Design the upper half of a gearbox case for dusty cement works, split through its level shafts; we need 300 yearly, and 300 lower halves for the same covers and bolts. From the input face (x), centreline (y) and joint (z), it closes over cross bores of 100, 120 and 180 mm at x 132, 292 and 492, with covers at y ±145 held by four M10, six M10 and six M12 screws on 127, 156 and 230 mm circles (first 45°, 30° and 30° up), and a 120 mm cartridge bore along x, held at x 0 by six M10 on 140 mm, first 30° up. Wheels of 128 and 160 mm radius turn at the last two bores within y ±82, the final mesh lifts either shaft with 58 kN, the mesh before it lifts the middle one with 20 kN more at the same time, and frames, some above, take M20 bolts at x 80, 360 and 640, y ±143, z 200.

This half holds down the bearings and, on some frames, carries the whole box from above. I cast it in iron in a sand mould: 600 halves a year repay a pattern, and since both take the same covers and bolts, one outside pattern serves them with different cores.

Side walls are 12 mm and end walls about 14 mm. The ceiling stands 179 mm above the joint, 19 mm clear of the largest wheel. At the input end the top is cut down to 157 mm between the feet. Beside that recess the wall steps out from y 106 to 116; without the step, only 4 mm of wall would join the feet there instead of 14.

Ten M12 bolts close the joint. Four stand between the cross bores, beside the lifted bearings. Two dowel holes keep the halves in line while their bores are finished together, because a step at the joint would distort the bearing cups.

CAD program (CadQuery, mm):

```python
"""Upper housing."""

import math
import cadquery as cq


class Cover:
    def __init__(self, x, outside, radius, screw, circle, screws, start):
        self.x, self.outside, self.radius = x, outside, radius  # outside: of the bearing
        self.screw, self.circle, self.screws, self.start = screw, circle, screws, start


LENGTH, WIDTH, HEIGHT = 705, 340, 200
WALL_Y, RIB_Y, LEDGE_Y, FACE_Y = 106, 132, 141, 145  # side wall, ribs, ledge, face under the covers
END_X, LEG, FLANGE, KNEE_Z, BAND_Z, LEG_Z = 8, 31, 24, 69, 98, 112
FOOT_Z, LEDGE_Z, DECK_Z = 162, 170, 193
FEET = [(-30, 113), (328, 425), (559, LENGTH + 30)]  # from, to; the outer ones run out at the ends
RECESS_X, RECESS_Y, RECESS_Z, NOTCH_X = 236, 102, 157, 652
PANEL, TONGUE = (248, 330), 34
HAUNCH_Y, HAUNCH_Z, HAUNCH_X = 116, 132, (228, 630)  # the wall steps out round the recess and the notch, so that the feet hang on its full thickness
WALL, ROOM_Y = 14, 94
STOCK, DRAFT = 3, 1  # machining stock, and draft from the parting at y = 0
SIDE, TOP = WIDTH / 2 + STOCK, HEIGHT + STOCK
FOOT_HOLE, FOOT_HOLES_X, FOOT_HOLES_Y, END_HOLES_Z = 22, (80, 360, 640), 143, 128  # for M20 bolts
FOOT_SEAT, FOOT_SEAT_Y = 24, 122  # room for their washers
CROSS_HOLE, CROSS_HOLE_IN, BAND_THREAD = 18, 19, 6
FIRST_X = 132
SECOND_X = FIRST_X + 160
OUTPUT_X = SECOND_X + 200
PADS = [(FIRST_X, 33, 112, 100, 10), (OUTPUT_X, 44, 168, 148, 14)]  # accessory pads: x, width, top, height and size of the thread
JOINT_BOLT, JOINT_Y, SEAT_Y = 12, 127, 107
JOINT_BOLTS = [(36, 22, 40), (205, 56, 80), (376, 70, 90), (646, 22, 40), (680, 22, 40)]  # x, height of the head's seat, length
DOWEL, DOWEL_L, DOWEL_SLIP, DOWELS = 10, 30, 0.04, [(66, -120), (606, 120)]  # tight in the lower half, a slip fit in the upper
PORT = 26.441
PORT_DRILL = 24.5
PORT_FACE = 34
PORT_THREAD, PORT_BOSS_R = 17, 27  # bosses inside the end walls give each port its full thread
SIDE_PORT, END_PORT, TOP_PORT_X = (413, 113, 138), (74, 80), 622
FIRST = Cover(FIRST_X, 100, 77, 10, 127, 4, 45)  # bearing 32309
SECOND = Cover(SECOND_X, 120, 93, 10, 156, 6, 30)  # bearing 33213
OUTPUT = Cover(OUTPUT_X, 180, 131, 12, 230, 6, 30)  # bearing 32024
COVERS = (FIRST, SECOND, OUTPUT)
CLEARANCE = {8: 9, 10: 11, 12: 13.5}  # ISO 273
TAP_DRILL = {6: 5, 8: 6.8, 10: 8.5, 12: 10.2, 14: 12, 20: 17.5}
CARTRIDGE_R = 84
CARTRIDGE_CIRCLE = 140
CARTRIDGE_SCREW = 10
CARTRIDGE_BORE = 120
CARTRIDGE_BOSS = 33
LEAD_IN = 3


def block(x0, x1, y0, y1, z0, z1):
    return cq.Solid.makeBox(x1 - x0, y1 - y0, z1 - z0, cq.Vector(x0, y0, z0))


def outline(*corners):
    """A face through (u, v) corners; a third number is that corner's radius."""
    area = sum(a[0] * b[1] - b[0] * a[1] for a, b in zip(corners, corners[1:] + corners[:1]))
    if area < 0:  # always counterclockwise
        corners = corners[::-1]
    points = [cq.Vector(c[0], c[1], 0) for c in corners]
    face = cq.Face.makeFromWires(cq.Wire.makePolygon(points, close=True))
    for point, (_, _, *radius) in zip(points, corners):
        if radius:
            nearest = min(face.Vertices(), key=lambda vertex: (vertex.Center() - point).Length)
            face = face.fillet2D(radius[0], [nearest])
    return face


def rectangle(u0, u1, v0, v1):
    return outline((u0, v0), (u1, v0), (u1, v1), (u0, v1))


def disc(radius, u, v=0):
    return cq.Face.makeFromWires(cq.Wire.makeCircle(radius, cq.Vector(u, v, 0), cq.Vector(0, 0, 1)))


def prism(plane, face, amount):
    """The face, laid on a plane and extruded along its normal."""
    return cq.Solid.extrudeLinear(face.moved(plane.location), plane.zDir * amount)


def middle(**ranges):
    """A test for edges whose middle lies within these ranges of x, y or z."""

    def within(edge):
        place = dict(zip("xyz", edge.positionAt(0.5).toTuple()))
        return all(low <= place[axis] <= high for axis, (low, high) in ranges.items())

    return within


def edges_at(body, **place):
    return body.edges().filter(middle(**{axis: (value - 0.01, value + 0.01) for axis, value in place.items()}))


def circle_of(diameter, count, start):
    angles = [math.radians(start + 360 * k / count) for k in range(count)]
    return [(diameter / 2 * math.cos(a), diameter / 2 * math.sin(a)) for a in angles]


def turned(corners):
    """The solid that (radius, z) corners sweep about z."""
    face = outline(*corners).moved(cq.Plane.XZ().location)
    return cq.Solid.revolve(face, 360, cq.Vector(0, 0, 0), cq.Vector(0, 0, 1))


def bores(places, along, drill, depth, tap=0, tap_depth=0, face=None, reamed=False):
    """What each of the holes takes away: its mouth is at its place and it runs in the direction `along`. A thread is drawn at its major diameter."""
    r, thread = drill / 2, tap / 2
    point = 0 if reamed else r * math.tan(math.radians(31))  # reamed holes are drawn flat at the end
    wall = [(thread, 0), (thread, tap_depth), (r, tap_depth)] if tap else [(r, 0)]
    if face:
        wall = [(face[0] / 2, 0), (face[0] / 2, face[1]), (wall[0][0], face[1]), *wall[1:]]
    hole = turned([(0, 0), *wall, (r, depth), (0, depth + point)])
    return [hole.moved(cq.Plane(place, normal=along).location) for place in places]


def tapped(places, along, size, depth):
    return bores(places, along, TAP_DRILL[size], depth + 5, size, depth)


def drawn(face, start, end, draft=DRAFT):
    """An (x, z) outline drawn with draft from `start` to `end`, both measured from the parting toward the near side."""
    solid = cq.Solid.extrudeLinear(face, cq.Vector(0, 0, abs(end - start)), draft)
    if solid.Center().z * (end - start) < 0:
        solid = solid.mirror("XY")
    return solid.moved(cq.Plane.XZ((0, -start, 0)).location)


UNDER_LEDGE = [(LEG, FLANGE), (LEG, FOOT_Z), (SECOND_X - 15, FOOT_Z), (SECOND_X + 15, LEDGE_Z), (OUTPUT_X - 15, LEDGE_Z), (OUTPUT_X + 15, FOOT_Z), (LENGTH - LEG, FOOT_Z), (LENGTH - LEG, FLANGE)]


def side_wall(start, end, ribs):
    """A layer of the side wall, sunk between the bosses, the ledge, the joint flange and these (x0, x1, z0, z1) ribs."""
    sunk = outline(*UNDER_LEDGE).fuse(rectangle(-30, LENGTH + 30, FLANGE, KNEE_Z)).clean()
    for cover in COVERS:
        sunk = sunk.cut(disc(cover.radius + 3, cover.x)).clean()
    for rib in ribs + [(x - 30, x + 30, 0, seat + 1) for x, seat, _ in JOINT_BOLTS[1:3]]:
        sunk = sunk.cut(rectangle(*rib)).clean()
    layer = cq.Workplane(obj=drawn(rectangle(END_X - 2, LENGTH - END_X + 2, -20, TOP + 20), 0, LEDGE_Y))
    layer = layer.intersect(block(0, LENGTH, -end, -start, -20, TOP + 20))
    for face in sunk.Faces():
        pocket = drawn(face.fillet2D(7, face.Vertices()), SIDE, WALL_Y, 2)
        layer = layer.cut(cq.Workplane(obj=pocket).edges(">Y").fillet(4))
    return layer.edges("<Y").filter(middle(x=(LEG + 5, LENGTH - LEG - 5), z=(FLANGE + 5, TOP))).fillet(2)


def feet():
    """The three feet that stand out from a ledge, the outer ones with a leg down the end."""
    under = outline(*[(*corner, 7) for corner in UNDER_LEDGE])
    edge = [(-12, 4 - LEDGE_Y), (-12, -LEDGE_Y), (-1, -LEDGE_Y, 8), (2, -SIDE, 20)]
    pads = []
    for x0, x1 in FEET:
        foot = outline(*[(x0 + u, *rest) for u, *rest in edge], *[(x1 - u, *rest) for u, *rest in edge[::-1]])
        pads.append(prism(cq.Plane.XY((0, 0, KNEE_Z + 10)), foot, HEIGHT))
    return (
        cq.Workplane(obj=cq.Compound.makeCompound(pads))
        .intersect(block(END_X + 2, LENGTH - END_X - 2, -SIDE, 0, 0, 2 * HEIGHT))
        .cut(drawn(under, SIDE, WALL_Y, 2))
    )


def top_hollows():
    """The recess at the input end and the notch at the output end."""
    hollows = [block(x0, x1, -RECESS_Y, RECESS_Y, RECESS_Z, TOP + 20) for x0, x1 in ((-30, RECESS_X), (NOTCH_X, LENGTH + 30))]
    return [cq.Workplane(obj=hollow).edges().fillet(5) for hollow in hollows]


def housing_outside():
    """The outside of a half as cast, with its stock."""
    end = -STOCK - SIDE * math.tan(math.radians(DRAFT))
    corner = [(-10, -STOCK), (-10, LEDGE_Z), (1.5, HEIGHT - 1.5, 14), (13, TOP)]
    decks = [c for (_, x0), (x1, _) in zip(FEET, FEET[1:]) for c in ((x0 - 1, TOP), (x0 + 1, DECK_Z, 3), (x1 - 1, DECK_Z, 3), (x1 + 1, TOP))]
    elevation = outline(*corner, *decks, *[(LENGTH - x, *rest) for x, *rest in corner[::-1]])
    slope = outline((-WALL_Y - 2, KNEE_Z - 4), (-SIDE - 5, KNEE_Z - 4), (-SIDE - 5, LEG_Z + 6))
    first, last = [(x - width / 2 - 3, x + width / 2 + 3, 0, top + 4) for x, width, top, *_ in PADS]
    ribs = [(*PANEL, 0, TOP), (*first[:3], TOP), last]
    haunches = [(0, PANEL[1], HAUNCH_Z, TOP), (HAUNCH_X[0], PANEL[1], 0, TOP), (HAUNCH_X[1], LENGTH, HAUNCH_Z, TOP)]
    bosses = disc(FIRST.radius + 1, FIRST.x)
    for cover in (SECOND, OUTPUT):
        bosses = bosses.fuse(disc(cover.radius + 1, cover.x)).clean()
    for x, width, top, *_ in PADS:
        bosses = bosses.fuse(outline((x - width / 2, 0), (x + width / 2, 0), (x + width / 2, top, 6), (x - width / 2, top, 6))).clean()

    half = side_wall(0, HAUNCH_Y, ribs + haunches)
    half = half.union(side_wall(HAUNCH_Y - 4, RIB_Y, ribs))
    half = half.union(side_wall(RIB_Y - 4, LEDGE_Y, [first, last]))
    half = (
        half.edges("<Y")
        .filter(lambda e: e.geomType() == "LINE" and e.Center().z < FLANGE and abs(e.tangentAt(0.5).z) > 0.999)
        .fillet(12)  # corners of the lugs
    )
    cove = outline((-WALL_Y, FOOT_Z - 8), (-HAUNCH_Y, FOOT_Z - 8), (-HAUNCH_Y, FOOT_Z - 2.5, 4), (-FOOT_SEAT_Y, FOOT_Z - 1.5), (-WALL_Y, FOOT_Z))
    for x0, x1 in ((LEG, PANEL[0] + 5), (HAUNCH_X[1] + 2, LENGTH - LEG)):  # between the haunches and the ledge
        half = half.union(prism(cq.Plane.YZ((x0, 0, 0)), cove, x1 - x0))
    half = half.union(feet())
    for x0, x1 in ((end, LEG - 8), (LENGTH - LEG + 8, LENGTH - end)):  # bands across the ends
        half = half.union(drawn(rectangle(x0, x1, BAND_Z - 2, TOP + 20), 0, SIDE))
    for x in (-15, LENGTH - LEG - 5):  # the legs slope in to the waist
        half = half.cut(prism(cq.Plane.YZ((x, 0, 0)), slope, LEG + 20))
    half = half.union(drawn(bosses.Faces()[0], LEDGE_Y - 1, FACE_Y + STOCK, 2))
    half = half.union(drawn(disc(23, SIDE_PORT[0], SIDE_PORT[2]), WALL_Y - 1, SIDE_PORT[1] + 2, 5))
    seat = (  # seat of the cartridge, tied to the band
        cq.Workplane("YZ", origin=(END_X + 2, 0, 0))
        .circle(CARTRIDGE_R)
        .extrude(-END_X - 2 - STOCK)
        .union(block(-STOCK, END_X + 2, -TONGUE / 2, 0, 0, BAND_Z + 5))
        .cut(block(-STOCK, END_X + 2, 0, WIDTH, -WIDTH, WIDTH))
    )
    half = half.union(seat)
    half = half.intersect(prism(cq.Plane.XZ(), elevation, WIDTH))
    half = edges_at(half, y=-LEDGE_Y, z=DECK_Z).fillet(3)
    half = (
        half.edges()
        .filter(middle(y=(-SIDE, -1), z=(CARTRIDGE_R / 2, BAND_Z)))  # roots of the bands and the seat
        .filter(lambda e: e.Length() > 100 and min(abs(e.positionAt(0.5).x - x) for x in (END_X, LENGTH - END_X)) <= 1.5)
        .fillet(3)
    )
    half = half.mirror("XZ", union=True)
    for hollow in top_hollows():
        half = half.cut(hollow)
    return edges_at(half, x=RECESS_X, z=DECK_Z).fillet(3)


def housing_room():
    """The gear room and the cored bores"""
    x0, x1, low, high = END_X + WALL, LENGTH - END_X - WALL, RECESS_Z - WALL, DECK_Z - WALL
    elevation = outline((x0, -30), (x0, low, 12), (RECESS_X + WALL, low, 18), (RECESS_X + WALL, high, 10),
                        (NOTCH_X - WALL, high, 8), (NOTCH_X - WALL, low, 18), (x1, low, 12), (x1, -30))
    room = cq.Workplane(obj=prism(cq.Plane.XZ((0, ROOM_Y, 0)), elevation, 2 * ROOM_Y))
    room = room.faces("|Y").edges().filter(middle(z=(0, HEIGHT))).fillet(5)
    room = room.cut(cq.Workplane("YZ").circle(CARTRIDGE_R).extrude(CARTRIDGE_BOSS))
    room = room.edges("%CIRCLE").edges("<X").fillet(3)
    for at, way, sunk in ports():
        tip = sunk + PORT_THREAD
        boss = turned([(0, 0), (PORT_BOSS_R, 0), (PORT_BOSS_R, tip - 7), (PORT_BOSS_R - 7, tip, 3), (0, tip)])
        room = room.cut(boss.moved(cq.Plane(at, normal=way).location))
    room = room.union(cq.Workplane("YZ").circle(CARTRIDGE_BORE / 2 - STOCK).extrude(CARTRIDGE_BOSS + 5, both=True))
    # lead-in for the O-ring
    room = room.union(cq.Workplane("YZ", origin=(-STOCK, 0, 0)).circle(CARTRIDGE_BORE / 2 + LEAD_IN).extrude(WALL, taper=30))
    for cover in COVERS:
        room = room.union(cq.Workplane("XZ", origin=(cover.x, 0, 0)).circle(cover.outside / 2 - STOCK).extrude(SIDE, both=True))
    return room


def cover_screws(cover):
    return circle_of(cover.circle, cover.screws, cover.start)


def ports():
    """Oil ports: mouth, way in, and depth of the spot face."""
    x, y, z = SIDE_PORT
    sides = [((x, way * (y + 4), z), (0, -way, 0), 4) for way in (-1, 1)]
    return sides + [((0, *END_PORT), (1, 0, 0), END_X + 2), ((TOP_PORT_X, 0, HEIGHT), (0, 0, -1), 1.5)]


def housing_holes():
    """Every drilled hole of the half."""
    ways = (-1, 1)
    holes = bores([(x, way * FOOT_HOLES_Y, HEIGHT) for x in FOOT_HOLES_X for way in ways], (0, 0, -1), FOOT_HOLE, HEIGHT - FOOT_Z + 3)
    for x, into in ((0, 1), (LENGTH, -1)):
        holes += bores([(x, way * FOOT_HOLES_Y, END_HOLES_Z) for way in ways], (into, 0, 0), FOOT_HOLE, LEG + 3)
    holes += tapped([(0, 0, END_HOLES_Z)], (1, 0, 0), BAND_THREAD, 10)
    holes += tapped([(0, y, z) for y, z in circle_of(CARTRIDGE_CIRCLE, 6, 30) if z > 0], (1, 0, 0), CARTRIDGE_SCREW, 20)
    for way in ways:
        holes += bores([(x, way * WIDTH / 2, HEIGHT - CROSS_HOLE_IN) for x in (CROSS_HOLE_IN, LENGTH - CROSS_HOLE_IN)], (0, -way, 0), CROSS_HOLE, WIDTH / 2 - RECESS_Y + 2)
        for c in COVERS:
            holes += tapped([(c.x + u, way * FACE_Y, z) for u, z in cover_screws(c) if z > 0], (0, -way, 0), c.screw, 21)
        for x, _, _, z, size in PADS:
            holes += tapped([(x, way * FACE_Y, z)], (0, -way, 0), size, 2 * size - 4)
    for x, seat, _ in JOINT_BOLTS:
        holes += bores([(x, way * JOINT_Y, 0) for way in ways], (0, 0, 1), CLEARANCE[JOINT_BOLT], seat + 2)
    holes += bores([(x, y, 0) for x, y in DOWELS], (0, 0, 1), DOWEL + DOWEL_SLIP, DOWEL_L / 2 + 1, reamed=True)
    for at, way, sunk in ports():
        holes += bores([at], way, PORT_DRILL, sunk + 30, PORT, sunk + 27, (PORT_FACE, sunk))
    return holes


def bolt_seats():
    """Flats under heads and nuts, milled from the side because the cast faces have draft: (x, z) corners, and the y where they end"""
    seats = [(x - FOOT_SEAT, x + FOOT_SEAT, z - 10, z + 1.5, FOOT_SEAT_Y) for x, z in zip(FOOT_HOLES_X, (FOOT_Z, LEDGE_Z, FOOT_Z))]
    seats += [(x, x + 11.5, END_HOLES_Z - FOOT_SEAT, END_HOLES_Z + FOOT_SEAT, FOOT_SEAT_Y) for x in (LEG - 1.5, LENGTH - LEG - 10)]
    for x, seat, _ in JOINT_BOLTS:
        half = 20 if seat < FLANGE else 16  # under the legs only an open spanner reaches
        seats += [(x - half, x + half, seat, seat + 30, SEAT_Y)]
    return [([(x0, z0, 4), (x1, z0, 4), (x1, z1, 4), (x0, z1, 4)], y) for x0, x1, z0, z1, y in seats]


def face_zones():
    """Where the cover faces are milled: x0, x1, top."""
    return [(LEG + 15, LENGTH - LEG - 15, OUTPUT.radius + 8), (OUTPUT_X - 40, OUTPUT_X + 40, LEDGE_Z + 5)]


half = housing_outside().cut(housing_room())
half = half.intersect(block(0, LENGTH, -WIDTH / 2, WIDTH / 2, 0, HEIGHT))  # joint face, feet and ends
for x0, x1, top in face_zones():
    half = half.cut(block(x0, x1, -SIDE, -FACE_Y, 0, top)).cut(block(x0, x1, FACE_Y, SIDE, 0, top))
for cover in COVERS:
    half = half.cut(cq.Workplane("XZ", origin=(cover.x, 0, 0)).circle(cover.outside / 2).extrude(SIDE, both=True))
half = half.cut(cq.Workplane("YZ").circle(CARTRIDGE_BORE / 2).extrude(CARTRIDGE_BOSS + 2))
flats = [prism(cq.Plane.XZ((0, -y, 0)), outline(*corners), SIDE - y) for corners, y in bolt_seats()]
half = half.cut(cq.Workplane().newObject(flats + [flat.mirror("XZ") for flat in flats]))
half = half.cut(cq.Workplane().newObject(housing_holes()))

result = half
```
